A patient in a harness hangs from a bar with a hook at each end, and the bar hangs from a swivel by one screw. This is the bar's centre piece.

Measured from its centre:
- The M12 screw comes straight down on the middle. It needs at least 24 mm of thread. A thin nut on it, 18 mm across flats, is tightened against the top of this piece and locks it.
- A steel tube, 38 mm outside, comes in level from each side. Its inner end is at 23 mm.
- The hooks are 231 mm out on both sides and carry 750 N each, so 1,500 N hangs on the screw.
- It is at head height and in full view, so no sharp edges.
- 60 a year.

Everything hangs on this piece, so the middle stays solid. It is turned from S235 bar, which welds well to the arms, and painted with them.

Each end has a socket 38.2 mm across and 50 mm deep, which holds the tube straight before it is welded. Between the sockets remain 46 mm of full metal for the M12 thread, 28 mm deep under the lock nut; its tap drill goes right through.

On a plain round top the lock nut would bear only along the crest and stand 1.9 mm clear at its sides, and the screw could work loose. So the top has a spot face 22 mm across and 2 mm deep round the hole, which leaves 28 mm of thread. Its rim shows beside the nut and dips with the round top, where a level chamfer would miss its lower parts. Its whole wall slopes at 45 degrees instead, which leaves the rim blunt all round and 26 mm across at the crest.

The worst section is the wall at a socket's floor, which carries 750 N x 208 mm = 156 N m alone, 43 MPa. Across the screw's hole it is about 39 MPa. At the mouths, where the tubes lever against the sockets, a bead 50 mm across and 8 mm wide doubles the wall to 5.9 mm. The beads' edges have 2 mm chamfers. The drilled hole's mouth on the underside would be sharp, so it is countersunk to 14 mm, which breaks it by at least 1 mm all round.

The model, in OpenSCAD:

```openscad
// Spreader sleeve. The origin is its centre, z runs along the bar and x points up.

$fn = 96;

SLEEVE_D = 44;
SLEEVE_L = 146;
BEAD_D = 50;
BEAD_W = 8;
BEAD_CHAMFER = 2;
SLEEVE_SOCKET = 50;
BOW_D = 38;
BORE_CHAMFER = 0.5;
SEAT_D = 22;  // spot face for the lock nut
SEAT_DEEP = 2;
MOUTH_D = 14;  // countersink on the underside
THREAD_D = 12;  // M12 coarse
THREAD_DEEP = 30;
TAP_DRILL_D = 10.2;

a = SLEEVE_L / 2;
bore = BOW_D + 0.2;

// Upper half of the turned section: [radius, z]
half = [
    [0, a - SLEEVE_SOCKET],
    [bore / 2, a - SLEEVE_SOCKET],
    [bore / 2, a - BORE_CHAMFER],
    [bore / 2 + BORE_CHAMFER, a],
    [BEAD_D / 2 - BEAD_CHAMFER, a],
    [BEAD_D / 2, a - BEAD_CHAMFER],
    [BEAD_D / 2, a - BEAD_W + BEAD_CHAMFER],
    [BEAD_D / 2 - BEAD_CHAMFER, a - BEAD_W],
    [SLEEVE_D / 2, a - BEAD_W]
];

module sleeve() {
    rotate_extrude()
        polygon(concat(half, [for (i = [len(half) - 1 : -1 : 0]) [half[i][0], -half[i][1]]]));
}

// Lock screw hole, drawn along z with the spot face on top
module screw_hole() {
    // its wall slopes, so the rim is blunt
    translate([0, 0, SLEEVE_D / 2 - SEAT_DEEP])
        cylinder(h = SEAT_DEEP + 1, d1 = SEAT_D, d2 = SEAT_D + 2 * (SEAT_DEEP + 1));

    translate([0, 0, SLEEVE_D / 2 - THREAD_DEEP])
        cylinder(h = THREAD_DEEP, d = THREAD_D);

    // its tap drill goes through
    cylinder(h = SLEEVE_D + 2, d = TAP_DRILL_D, center = true);

    translate([0, 0, -SLEEVE_D / 2 - 1])
        cylinder(h = MOUTH_D / 2 + 1, d1 = MOUTH_D + 2, d2 = 0);
}

difference() {
    sleeve();
    rotate([0, 90, 0]) screw_hole();
}
```
